The beam joins the two columns of a bench robot and carries its cross slide. x is from the centre, y from the base's front, z from the column tops.

- Columns: inner faces at x ±237, y 396 to 526. M6 threads at x ±248, ±261, y 441, 481. Pins, 4 mm, at (242, 450) and (-242, 472).
- On top, a bar 12 x 66 on edge along y 460: M5 threads in its foot at x 0, ±100, ±200; 5 mm pins at x ±150.
- Column covers: M4 at x ±257, y 428.5, 493.5. They leave 32.4 beyond the inner faces, and 60.5 either side of y 461.
- Cable chain: M3 at (108, 491), (108, 507). Saddles: M3 at (152, 499), (-190, 516).
- An 8 mm cable enters each column at y 506.
- A slide passes in front of y 382.
- Load at mid-span: 81 N, and 9 N m of roll about the bar.
- It carries earth from columns to bar. Serrated washers under the M6 bolts' heads bite through its anodising.
- 200 a year.

The bar on edge takes the bending: a flat plate alone would sag 81 x 474³ / (48 x 69,000 x 9,500) = 0.27 mm. The beam's own tasks are to hold the bar upright and to share the roll. At 10 thick and 114 wide it would twist 4,500 x 237 / (26,000 x 38,000) = 0.001 rad by itself; the bar helps.

I mill it from 6061-T6 plate, which holds the threads and the reamed pin holes that set columns and bar. Tongues 114 wide reach 32 over each column, under the covers.

The bar's screws come from below with countersunk heads, so the underside stays flat. Their countersinks are cut after anodising, and the heads then touch bare metal for the earth path. A slot 62 x 12 at each end lets the cable sink through the plate into the column. The front edge lies at y 412, 30 behind the slide.

CAD program (CadQuery, mm):

```python
"""Beam."""

import math
import cadquery as cq

SIDES = (-1, 1)
PITCH = {2.5: 0.45, 3: 0.5, 4: 0.7, 5: 0.8, 6: 1, 8: 1.25}
CLEARANCE = {2.5: 2.9, 3: 3.4, 4: 4.5, 5: 5.5, 6: 6.6}
SINK = 2.24  # ISO 10642 head, in diameters
LEAD_IN = 0.3
BASE_HALF = 237
COLUMN_Y = 461
COLUMN_HALF = 65
COLUMN_PORTS = [(a, s * 20) for s in SIDES for a in (11, 24)]
COLUMN_TOP_DOWEL = (5, -11)
CAP_SCREWS = [(20, -32.5), (20, 32.5)]
WAY_Y = 45
BEAM_T, BEAM_FRONT, BEAM_TAB = 10, 412, 209
UPRIGHT_Y = 454
UPRIGHT_T = 12
UPRIGHT_SCREWS = range(-200, 201, 100)
UPRIGHT_DOWELS = (-150, 150)
CHAIN_Y = 499
CHAIN_FIXED_X = 78
CHAIN_SCREWS = [(30, -8), (30, 8)]
BEAM_TIE_X, Y_TIE_AT = 152, (-190, 516)  # the saddles at the chain's fixed end and for the left column's cable


def revolved(profile):
    """A round solid about Z from its (radius, z) outline."""
    return cq.Workplane("XZ").polyline(profile).close().revolve(360, (0, 0), (0, 1)).val()


def drill_point(d):
    return d / 2 * math.tan(math.radians(31))


def tapped(m, depth):
    """A blind tapped hole, its mouth at the origin. The core is drilled deeper than the thread."""
    core = m - PITCH[m]
    drilled = depth + 3 * PITCH[m]
    return revolved([
        (0, 0), (m / 2, 0), (m / 2, -depth),
        (core / 2, -depth), (core / 2, -drilled), (0, -drilled - drill_point(core)),
    ])


def reamed(d, depth):
    """A blind reamed hole with a lead-in, its mouth at the origin."""
    core = d - 0.2
    drilled = depth + 1
    return revolved([
        (0, 0), (d / 2 + LEAD_IN, 0), (d / 2, -LEAD_IN), (d / 2, -depth),
        (core / 2, -depth), (core / 2, -drilled), (0, -drilled - drill_point(core)),
    ])


def both(half):
    """Corners of the right half, and their mirror image."""
    return [*half, *((-c[0], *c[1:]) for c in reversed(half))]


def around(centre, points):
    return [(centre[0] + a, centre[1] + b) for a, b in points]


TONGUE_HALF = 57
TONGUE_END = 32


def at_columns(points):
    return [(s * (BASE_HALF + a), COLUMN_Y + s * b) for s in SIDES for a, b in points]


# Corners (x, y), or (x, y, radius) where they are rounded
x, y, h = BASE_HALF, COLUMN_Y, COLUMN_HALF
tongue = [
    (x - 0.2, y - h),
    (x - 0.2, y - TONGUE_HALF, 3.2),
    (x + TONGUE_END, y - TONGUE_HALF, 10),
    (x + TONGUE_END, y + TONGUE_HALF, 10),
    (x - 0.2, y + TONGUE_HALF, 3.2),
    (x - 0.2, y + h),
]
corners = both([(BEAM_TAB, BEAM_FRONT, 4), (BEAM_TAB, y - h, 1), *tongue])

plate = cq.Workplane("XY").polyline([c[:2] for c in corners]).close().extrude(BEAM_T)
for cx, cy, radius in (c for c in corners if len(c) == 3):
    plate = plate.edges(cq.selectors.NearestToPointSelector((cx, cy, BEAM_T / 2))).fillet(radius)

top = cq.Workplane("XY", origin=(0, 0, BEAM_T))
upright_row = UPRIGHT_Y + UPRIGHT_T / 2
underside = cq.Workplane(cq.Plane((0, upright_row, 0), (1, 0, 0), (0, 0, -1)))

# Slots that lead the cables into the columns
plate = (
    plate.copyWorkplane(top)
    .pushPoints([(s * (BASE_HALF - 3), COLUMN_Y + WAY_Y) for s in SIDES])
    .slot2D(62, 12)
    .cutThruAll()
)

# Column bolts
plate = plate.copyWorkplane(top).pushPoints(at_columns(COLUMN_PORTS)).hole(CLEARANCE[6])

# Column dowels
plate = (
    plate.copyWorkplane(top)
    .pushPoints(at_columns([COLUMN_TOP_DOWEL]))
    .cskHole(4, 4 + 2 * LEAD_IN, 90)
)

# Upright dowels
upright_dowel = reamed(5, 6.5)
plate = (
    plate.copyWorkplane(top)
    .pushPoints([(a, upright_row) for a in UPRIGHT_DOWELS])
    .cutEach(lambda loc: upright_dowel.moved(loc), True)
)

# Cap screws
plate = plate.copyWorkplane(top).pushPoints(at_columns(CAP_SCREWS)).hole(4)

# Chain screws
chain_screw = tapped(3, 6)
plate = (
    plate.copyWorkplane(top)
    .pushPoints([*around((CHAIN_FIXED_X, CHAIN_Y), CHAIN_SCREWS), (BEAM_TIE_X, CHAIN_Y), Y_TIE_AT])
    .cutEach(lambda loc: chain_screw.moved(loc), True)
)

# Upright screws, countersunk from below
plate = (
    plate.copyWorkplane(underside)
    .pushPoints([(a, 0) for a in UPRIGHT_SCREWS])
    .cskHole(CLEARANCE[5], SINK * 5, 90)
)

result = plate
```
